For storage, a small swinging plate props a pair of pliers shut. It turns on the flat flank of one lever, and its tip catches in a notch in the other lever's cheek.

Datum: the pliers' pivot, x along the notched lever to its handle, z away from the notch.
- Notch: wall from (0.4, −11) to (0.9, −7.5), then a floor rising to (9, −5.2). The cheek is 1.5 mm thick and starts 0.1 mm above the flank.
- The plate's own pivot, a 4 mm shoulder, is at (16.0, −10.8) when the tool is held shut and at (16.9, −9.4) when squeezed further. That squeeze must free the tip.
- A 7 mm spring washer presses on the plate for drag.
- A 1.5 mm thumb pin goes through it and must end flush beneath.
- Thrust along the plate: 42 N.
- Damp hands; 200,000 a year.

The distance from shoulder to notch corner fixes the length: 15.5 mm when held shut, 16.1 mm when squeezed. After rounding, the tip reaches 15.4 mm from the shoulder's centre. It seats in the notch and comes free by about 0.7 mm.

The plate is 1.2 mm S355 steel, nickel plated. Lying on the flank, it overlaps the cheek's edge by 1.1 mm, enough to push squarely, and stays below the cheek's outer face. A progressive die pierces and blanks it.

It tapers from about 8 mm wide to 4 mm at the tip, with rounded corners for the thumb. The 4.1 mm pivot hole leaves more than one thickness of metal around it. The thumb pin's 1.6 mm hole is 12 mm from the pivot for leverage, and is countersunk to 2.5 mm underneath so that the pin can be spread flush.

CAD program (OpenSCAD, mm):

```openscad
// Latch. The origin is at its own pivot, not the pliers', on the face that lies on the flank; X runs to the tip, Z away from the flank.

$fn = 96;

LATCH_SHEET = 1.2;
LATCH = [[-3.8, -3.2, 3.2], [4.8, -4.8, 2], [15.4, -1.5, 0.6], [15.4, 2.6, 2.5], [-3.8, 3.8, 3.6]];  // x, y, corner radius
KNOB_U = 12;
HOLE_PLAY = 0.1;     // round a shank that is set in its hole
RUNNING_PLAY = 0.1;  // round a shank that is turned on
LATCH_RIVET_D = 4;
KNOB_D = 1.5;
KNOB_SINK_D = 2.5;  // its tail is spread flush under the latch
eps = 0.01;

function xy(c) = [c[0], c[1]];
function unit(v) = v / norm(v);

// Arc of radius r that rounds corner p, from the edge that comes from a to the edge that goes to b
function corner_arc(a, p, b, r) =
    let (
        u = unit(a - p),
        v = unit(b - p),
        centre = p + r * (u + v) / abs(cross(u, v)),
        start = atan2(-u[1], -u[0]) - 90,
        turn = acos(-u * v),
        steps = ceil($fn * turn / 360)
    )
    [for (i = [0 : steps])
        let (angle = start + turn * i / steps)
        centre + r * [cos(angle), sin(angle)]];

// Convex outline, counterclockwise, each corner with its own radius
module rounded_outline(corners) {
    n = len(corners);
    polygon([
        for (i = [0 : n - 1])
            each corner_arc(xy(corners[(i + n - 1) % n]), xy(corners[i]),
                            xy(corners[(i + 1) % n]), corners[i][2])
    ]);
}

module latch() {
    difference() {
        linear_extrude(LATCH_SHEET)
            rounded_outline(LATCH);

        // Pivot
        translate([0, 0, -eps])
            cylinder(h = LATCH_SHEET + 2 * eps, d = LATCH_RIVET_D + RUNNING_PLAY);

        // Knob, with a 90 degree countersink from below
        translate([KNOB_U, 0, -eps]) {
            cylinder(h = LATCH_SHEET + 2 * eps, d = KNOB_D + HOLE_PLAY);
            cylinder(h = KNOB_SINK_D / 2 + eps, r1 = KNOB_SINK_D / 2 + eps, r2 = 0);
        }
    }
}

latch();
```
